- Needed: 6,000 a year, to close the rear of a servo motor, hold its rear bearing and carry the encoder.
- Datum: front joint face z = 0 on the shaft axis, z rearwards.
- Housing in front: 121 mm bore, 1.5 mm O-ring, cross outline 130 mm over 83 mm arms round a 129 mm circle. Four M5 screws at (35.5, 58.5) and its quarter turns.
- Bearing: 47 outside, z −8 to 6, 200 N radial. It must slide as the motor warms, pressed forwards with 125 N by a wave washer that needs 2 mm behind it.
- A 14 mm shaft neck passes through.
- Encoder plate: rests at z 15 and is held by two M3 screws 86 mm apart on the horizontal centreline. Its middle, 76 mm across, must hang free, and two screw heads there reach forward to z 12.6.
- Cover: gasket face at z 11, foot 126 mm across, four M4 screws on a 108 circle at 45°. Coolant outside.

Encoder and rotor both depend on how true the bearing seat runs to the housing. Seat and spigot are therefore turned in one chucking, on an A380 die casting.

The seat is 47.02 mm, a sliding fit for the outer ring. It runs from z −9 to a floor at z 8, which covers the bearing and leaves the washer its 2 mm. Behind it an 18 mm bore clears the neck by 2 mm all round.

The encoder stands on a raised ring, 78 to 94 mm across and 4 mm high. At the back, the ring's top and rim and the gasket face outside it are turned; the area within stays as cast at z 11.6, 1 mm clear of the plate's screw heads.

The cover's M4 threads are blind, 9 mm deep, in cast bosses, so coolant cannot follow them inside. The encoder's M3 holes go right through, which is harmless under the cover. The web is 4 mm thick outside the encoder's ring and 4.6 mm within it, with six ribs between hub and rim.

The part in build123d (millimetres):

```python
"""Rear shield."""

from math import cos, radians, sin, tan
from build123d import *

STOCK = 0.6  # on cast faces that are machined
DRAFT = 1  # outside
CORE_DRAFT = 2.5  # inside
ROOT_R = 0.6  # inside corners of castings
LEAD_IN = 0.5
EDGE_BREAK = 0.3  # on machined edges that a hand meets
PITCH = {2: 0.4, 3: 0.5, 4: 0.7, 5: 0.8, 6: 1.0}
CLEARANCE = {2: 2.2, 3: 3.4, 4: 4.5, 5: 5.5}
FRAME = 130
BLOCK_W = 83  # each arm of the cross
BARREL_D = 129
EDGE_R = 1
GROOVE_W = 4.5
SIDE_GROOVES = [(12.5, 2), (19.5, 3.5), (26.5, 3.5)]  # off centre, deep
TOP_GROOVES = [(26.5, 3.5)]  # underside the same
FLANGE_T, STATOR_HOUSING_L, PLATE_T, BRAKE_HOUSING_L = 14, 156, 11, 59
MIDDLE_AT = FLANGE_T + STATOR_HOUSING_L
BRAKE_AT = MIDDLE_AT + PLATE_T
SHIELD_AT = BRAKE_AT + BRAKE_HOUSING_L
TIE_X, TIE_Y = 35.5, 58.5
TIES = [(TIE_X, TIE_Y), (-TIE_Y, TIE_X), (-TIE_X, -TIE_Y), (TIE_Y, -TIE_X)]
STATOR_SEAT_D = 122
BODY_BORE = 121
SPIGOT_L, SPIGOT_PLAY = 6, 0.04
GLAND_FROM = 1.8
GLAND_W = 2.2
GLAND_DEPTH = 1.2
RIM_BORE, RIM_WALL, WEB_T, RIB_T, BOSS_D = 112, 2.8, 4, 3.5, 9  # inside the end plates
REAR_BEARING, REAR_BEARING_AT = (20, 47, 14), 232  # 6204
WAVE_GAP, REAR_HUB_D, REAR_NECK_D = 2, 55, 14
PAD_ID, PAD_OD, PAD_H = 78, 94, 4
FLEX_PCD = 86
COVER_THREAD = 9
COVER_PCD = 108


def polar(r, angle):
    return r * cos(radians(angle)), r * sin(radians(angle))


def circle_of(d, count, start=0):
    return [polar(d / 2, start + 360 * k / count) for k in range(count)]


def turned(points, angle):
    c, s = polar(1, angle)
    return [(x * c - y * s, x * s + y * c, *rest) for x, y, *rest in points]


def lean(height, angle=CORE_DRAFT):
    return height * tan(radians(angle))


COVER_SCREWS = circle_of(COVER_PCD, 4, 45)
FLEX_SCREWS = circle_of(FLEX_PCD, 2)


def outline(points, plane=Plane.XY):
    """A closed outline through (x, y) or (x, y, corner radius)."""
    with BuildSketch(plane) as sketch:
        area = sum(a[0] * b[1] - b[0] * a[1] for a, b in zip(points, points[1:] + points[:1]))
        Polygon(*[p[:2] for p in (points if area > 0 else points[::-1])], align=None)
        for x, y, radius in (p for p in points if len(p) == 3):
            fillet(sketch.vertices().sort_by_distance((x, y, 0))[0], radius)
    return sketch.sketch


def section(points):
    """The half section (r, z) of a round piece."""
    return outline(points, Plane.XZ)


def tapped(d, depth):
    """A blind tapped hole below z = 0, with its tap drill three pitches deeper."""
    core, deep = (d - PITCH[d]) / 2, depth + 3 * PITCH[d]
    with BuildPart() as hole:
        revolve(section([(0, 0), (d / 2, 0), (d / 2, -depth), (core, -depth), (core, -deep), (0, -deep - lean(core, 20))]), Axis.Z)
    return hole.part


def boss(d, z0, z1, draft=1.5):
    """A cast boss or core pin, d across at its free end z1."""
    with BuildPart() as part:
        revolve(section([(0, z0), (d / 2 + lean(abs(z1 - z0), draft), z0), (d / 2, z1), (0, z1)]), Axis.Z)
    return part.part


def rib(r0, r1, z0, z1):
    """A cast rib along X, with its free edge at z1."""
    root = RIB_T / 2 + lean(abs(z1 - z0), 1.5)
    with BuildPart() as part:
        extrude(outline([(-root, z0), (root, z0), (RIB_T / 2, z1), (-RIB_T / 2, z1)], Plane.YZ.offset(r0)), r1 - r0, dir=(1, 0, 0))
    return part.part


def inside_corners(part):
    """The sharp edges along which two faces of a piece form a hollow."""
    normals = {}
    for face in part.faces():
        for edge in face.edges():
            normals.setdefault(edge, []).append(face.normal_at(edge @ 0.5))
    return ShapeList(edge for edge, sides in normals.items() if sides[0].cross(sides[-1]).dot(edge % 0.5) < -0.4)


def face_rim(part, plane):
    """The outer edges of the machined face that lies in a plane."""
    return part.faces().filter_by(plane).filter_by(lambda face: plane.contains(face.center(), 0.001)).sort_by(SortBy.AREA)[-1].outer_wire().edges()


def spigot(bore, face, way):
    """The turned line of a spigot, from its tip to the joint face; way is the side it stands on."""
    r, tip = (bore - SPIGOT_PLAY) / 2, face + way * SPIGOT_L
    near, far, root = face + way * GLAND_FROM, face + way * (GLAND_FROM + GLAND_W), bore / 2 - GLAND_DEPTH
    return [(r - LEAD_IN, tip), (r, tip - way * LEAD_IN), (r, far), (root, far), (root, near), (r, near), (r, face)]


def spigot_cut(bore, face, way):
    """The stock that is turned off a spigot and its joint face."""
    tip = face + way * SPIGOT_L
    return section([(RIM_BORE / 2 - 1, tip + way), (RIM_BORE / 2 - 1, tip), *spigot(bore, face, way), (FRAME, face), (FRAME, tip + way)])


def cast_spigot(bore, face, way, inside):
    tip, root, r = face + way * (SPIGOT_L + STOCK), face + way * STOCK, bore / 2 + STOCK
    return section([(inside - 1, root), (r + lean(SPIGOT_L, DRAFT), root), (r, tip), (inside - 1, tip)])


def body_outline(grooved=False):
    """The cross round a barrel that housings and plates share."""
    with BuildSketch() as sketch:
        Rectangle(FRAME, BLOCK_W)
        Rectangle(BLOCK_W, FRAME)
        Circle(BARREL_D / 2)
        fillet(sketch.vertices(), EDGE_R)
        if grooved:
            for turn, grooves in ((0, SIDE_GROOVES), (90, TOP_GROOVES), (180, SIDE_GROOVES), (270, TOP_GROOVES)):
                for off, deep in grooves:
                    with Locations(*turned([(FRAME / 2, off), (FRAME / 2, -off)], turn)):
                        RectangleRounded(2 * deep, GROOVE_W, 0.5, rotation=turn, mode=Mode.SUBTRACT)
    return sketch.sketch


def lug_pocket(z0, z1, reach):
    """Cores out a corner of the cross, where the housing covers it; open at z0."""
    with BuildPart() as part:
        for z in (z0, z1):
            less = lean(abs(z - z0))
            with BuildSketch(Plane.XY.offset(z)) as pocket:
                Rectangle(FRAME / 2 - 3.6 - less, reach - less, align=Align.MIN)
                Circle(STATOR_SEAT_D / 2 + 1 + less, mode=Mode.SUBTRACT)
                fillet(pocket.vertices(), 1.2 - less)
        loft(ruled=True)
    return part.part


def lug_pockets(z0, z1, reach=BLOCK_W / 2 - 2.5, beside_screw=BLOCK_W / 2 - 2.5):
    pair = lug_pocket(z0, z1, reach), lug_pocket(z0, z1, beside_screw).mirror(Plane.XZ)
    return [pocket.rotate(Axis.Z, 90 * k) for pocket in pair for k in range(4)]


def lobe(w, r0, r1, z0, z1):
    """A cast boss drawn out along X into a wall, w wide at its free end z1."""
    with BuildPart() as part:
        for z, wide in ((z0, w + 2 * lean(abs(z1 - z0), 1.5)), (z1, w)):
            with BuildSketch(Plane.XY.offset(z)):
                with Locations(((r0 + r1) / 2, 0)):
                    SlotCenterToCenter(r1 - r0, wide)
        loft(ruled=True)
    return part.part


PLATE_PARTING = PLATE_T + STOCK
HOLLOW_R = BODY_BORE / 2 - RIM_WALL


def plate_hollow(hub_d):
    """The room between hub and rim in the front of a plate."""
    top, floor = -SPIGOT_L - 5, PLATE_T - WEB_T
    return section([(hub_d / 2, top), (hub_d / 2 + lean(floor - top), floor, 1.5), (HOLLOW_R - 0.3, floor, 1.5), (HOLLOW_R + 0.3, top)])


REAR_HUB_END = REAR_BEARING_AT - SHIELD_AT - 1
REAR_FLOOR = REAR_BEARING_AT - SHIELD_AT + REAR_BEARING[2] + WAVE_GAP
SHIELD_BORE = REAR_NECK_D + 4
REAR_SEAT_R = REAR_BEARING[1] / 2 + 0.01
REAR_SEAT = [(REAR_SEAT_R + LEAD_IN, REAR_HUB_END), (REAR_SEAT_R, REAR_HUB_END + LEAD_IN), (REAR_SEAT_R, REAR_FLOOR), (SHIELD_BORE / 2, REAR_FLOOR)]
ENCODER_PAD = [(PAD_OD / 2 - LEAD_IN, PLATE_T + PAD_H), (PAD_OD / 2, PLATE_T + PAD_H - LEAD_IN), (PAD_OD / 2, PLATE_T)]


def cast_rear_shield():
    """The raw casting, with stock on the faces that are turned."""
    hub_end, pad_end, seat_r = REAR_HUB_END - STOCK, PLATE_T + PAD_H + STOCK, REAR_SEAT_R - STOCK
    with BuildPart() as part:
        extrude(body_outline().moved(Pos(Z=PLATE_PARTING)), -PLATE_T - 2 * STOCK, taper=DRAFT)
        revolve(cast_spigot(BODY_BORE, 0, -1, RIM_BORE / 2), Axis.Z)
        add(boss(REAR_HUB_D + 2, 0, hub_end))
        revolve(plate_hollow(REAR_HUB_D), Axis.Z, mode=Mode.SUBTRACT)
        add(lug_pockets(-STOCK, PLATE_T - WEB_T), mode=Mode.SUBTRACT)
        for angle in (45, 90, 135):
            with PolarLocations(0, 2, angle):
                add(rib(REAR_HUB_D / 2 - 1, HOLLOW_R + 1, PLATE_T - 1, -2))
        with PolarLocations(0, 4, 45):
            add(lobe(BOSS_D - 1, COVER_PCD / 2, HOLLOW_R - 1.5, PLATE_T - 1, -4))
        revolve(section([(PAD_ID / 2 - 0.3, PLATE_PARTING), (PAD_OD / 2 + STOCK + 0.1, PLATE_PARTING), (PAD_OD / 2 + STOCK, pad_end), (PAD_ID / 2, pad_end)]), Axis.Z)
        revolve(section([(0, hub_end), (seat_r + 0.3, hub_end), (seat_r - 0.3, REAR_FLOOR - STOCK), (SHIELD_BORE / 2 - STOCK + 0.1, REAR_FLOOR - STOCK),
                         (SHIELD_BORE / 2 - STOCK - 0.1, PLATE_PARTING), (0, PLATE_PARTING)]), Axis.Z, mode=Mode.SUBTRACT)
        with Locations(*COVER_SCREWS):
            add(boss(2.4, PLATE_PARTING, PLATE_T - COVER_THREAD, CORE_DRAFT), mode=Mode.SUBTRACT)
        fillet(inside_corners(part.part), ROOT_R)
    return part.part


with BuildPart() as part:
    add(cast_rear_shield())
    revolve(spigot_cut(BODY_BORE, 0, -1), Axis.Z, mode=Mode.SUBTRACT)
    # bearing seat; encoder pad and the face under the cover
    revolve(section([(0, REAR_HUB_END - 1), (REAR_HUB_D / 2 + 2, REAR_HUB_END - 1), (REAR_HUB_D / 2 + 2, REAR_HUB_END), *REAR_SEAT, (SHIELD_BORE / 2, PLATE_T + PAD_H),
                     *ENCODER_PAD, (FRAME, PLATE_T), (FRAME, PLATE_T + PAD_H + 1), (0, PLATE_T + PAD_H + 1)]), Axis.Z, mode=Mode.SUBTRACT)
    chamfer(face_rim(part, Plane.XY.offset(PLATE_T)), EDGE_BREAK)
    with Locations(*TIES):
        Hole(CLEARANCE[5] / 2)
    with Locations(*FLEX_SCREWS):
        Hole(3 / 2)
    with Locations(*[(x, y, PLATE_T) for x, y in COVER_SCREWS]):
        add(tapped(4, COVER_THREAD), mode=Mode.SUBTRACT)

result = part.part
```
